Design the rotor blades of a chip cooler's fan. Air comes in at the open face and is driven down onto the floor of a round pocket.

Heights are from the pocket floor, in mm:
- The pocket is 39 across. Tips need 0.5 to 1.5 of clearance.
- Round the motor, fixed parts reach up to 1.6. Nothing may stand above 8.87.
- The motor's rotor cup is 15 across, from 2.2 to 7.4, closed on top, with a 0.3 chamfer round its top edge. The part is bonded to it.
- It turns at 7000 rpm, anticlockwise seen from the open face, on a 1 W motor.
- Three screws at radius 16, with heads 3.5 across, must be fitted and driven with this part in place. It may be turned by hand to suit.
- Free flow: at least 2 l/s.
- Air up to 55 °C at the inlet, with warmer metal around; flame-retardant.

Quantity: 10,000 a year.

The screws settle the blade layout. Seen along the axis, nine blades leave gaps of about 3.9 mm at the screws' radius, so a 3.5 mm head passes between any two. Because the blades do not overlap in that view, a mould with two halves and no slides releases them.

The material is PBT with 30% glass, V0 grade, which keeps its shape in warm air. The diameter is 37 mm, for 1 mm at the tips. The blades run from 2.2 to 7.9 mm, so 0.6 mm stays free over the fixed parts. Their upper edges lead, which drives the air down.

The hub is 17 mm across and ends at 8.4 mm, 0.47 under the ceiling. Its bore is 15.1 mm, so it slides over the cup and is bonded there without stretching the plastic. The walls are close to 1 mm, 0.8 at the thinnest, and the hub's outside has 0.5° of draft, narrowing upward. Under each blade that would be the wrong way: the lower mould half shapes the hub there and would be caught by up to 0.05 mm. Those stretches therefore narrow downward, from 16.85 mm across to 16.75 at the lower edge. Each ends on a slope in the gap ahead of its blade, so that the mould halves close there without rubbing. The flow is still to be measured.

CAD program (FreeCAD, mm):

```python
"""Impeller."""

import FreeCAD as App
import Part
from FreeCAD import Vector
from math import cos, degrees, radians, sin, tan

FAN_D, HUB_D, HUB_WALL, HUB_Z0, HUB_Z1, HUB_DRAFT = 37, 17, 1, 2.2, 8.4, 0.5
BLADE_COUNT, BLADE_SPAN, BLADE_T = 9, (8, 13, 19), (1.15, 1.35, 1.7)  # radius and width at root, middle and tip
BLADE_SECTIONS = ((HUB_Z0, (5, 7.5, 15)), (5.1, (12, 14.5, 25.5)), (7.9, (23, 24, 38)))  # height; angles at root, middle, tip
UNDER_D = (16.75, 16.85)  # hub under the blades, at their lower and upper edges: it narrows downward, to leave the lower mould half
PARTING = (2, 1.5, 0.9)  # where the mould halves meet on the hub at each section, in blade widths ahead of the upper edge's back
CUP_D = 15
BOND_PLAY = 0.1  # the cup slides into the moulded bore and is bonded there


def polar(radius, angle):
    return radius * cos(radians(angle)), radius * sin(radians(angle))


def blade_arc(angles, ahead=0):
    """Three points from root to tip, moved so many blade widths in the way of rotation."""
    return [polar(r, angle + degrees(ahead * width / r)) for r, width, angle in zip(BLADE_SPAN, BLADE_T, angles)]


def lofted(outlines):
    """The solid through outlines that each have a height, a back arc and a front arc."""
    wires = []
    for z, back, front in outlines:
        back = [Vector(x, y, z) for x, y in back]
        front = [Vector(x, y, z) for x, y in front]
        wires.append(Part.Wire([
            Part.Arc(back[0], back[1], back[2]).toShape(),
            Part.makeLine(back[2], front[2]),
            Part.Arc(front[2], front[1], front[0]).toShape(),
            Part.makeLine(front[0], back[0]),
        ]))
    return Part.makeLoft(wires, True, False, False, 8)


blade = lofted([(z, blade_arc(angles), blade_arc(angles, 1)) for z, angles in BLADE_SECTIONS])
blade = blade.common(Part.makeCylinder(FAN_D / 2, HUB_Z1))

# What the lower mould half takes off the hub, from the middle of a blade to the gap ahead of it
top_z, top_angles = BLADE_SECTIONS[-1]
under = lofted([(z, blade_arc(angles, 0.5), blade_arc(top_angles, ahead)) for (z, angles), ahead in zip(BLADE_SECTIONS, PARTING)])
under = under.cut(Part.makeCone(UNDER_D[0] / 2, UNDER_D[1] / 2, top_z - HUB_Z0, Vector(0, 0, HUB_Z0)))
under = under.translated(Vector(0, 0, -0.05))  # its top stays inside the blade

hub_height = HUB_Z1 - HUB_Z0
hub_top_r = HUB_D / 2 - hub_height * tan(radians(HUB_DRAFT))
impeller = Part.makeCone(HUB_D / 2, hub_top_r, hub_height, Vector(0, 0, HUB_Z0))
impeller = impeller.cut(Part.makeCylinder((CUP_D + BOND_PLAY) / 2, HUB_Z1 - HUB_WALL))
top_edges = [e for e in impeller.Edges if e.BoundBox.ZMin > HUB_Z1 - 1.5 * HUB_WALL]
impeller = impeller.makeFillet(0.4, top_edges)

for i in range(BLADE_COUNT):
    angle = i * 360 / BLADE_COUNT
    impeller = impeller.cut(under.rotated(Vector(0, 0, 0), Vector(0, 0, 1), angle))
    impeller = impeller.fuse(blade.rotated(Vector(0, 0, 0), Vector(0, 0, 1), angle))

result = impeller.removeSplitter()
Part.show(result)
```
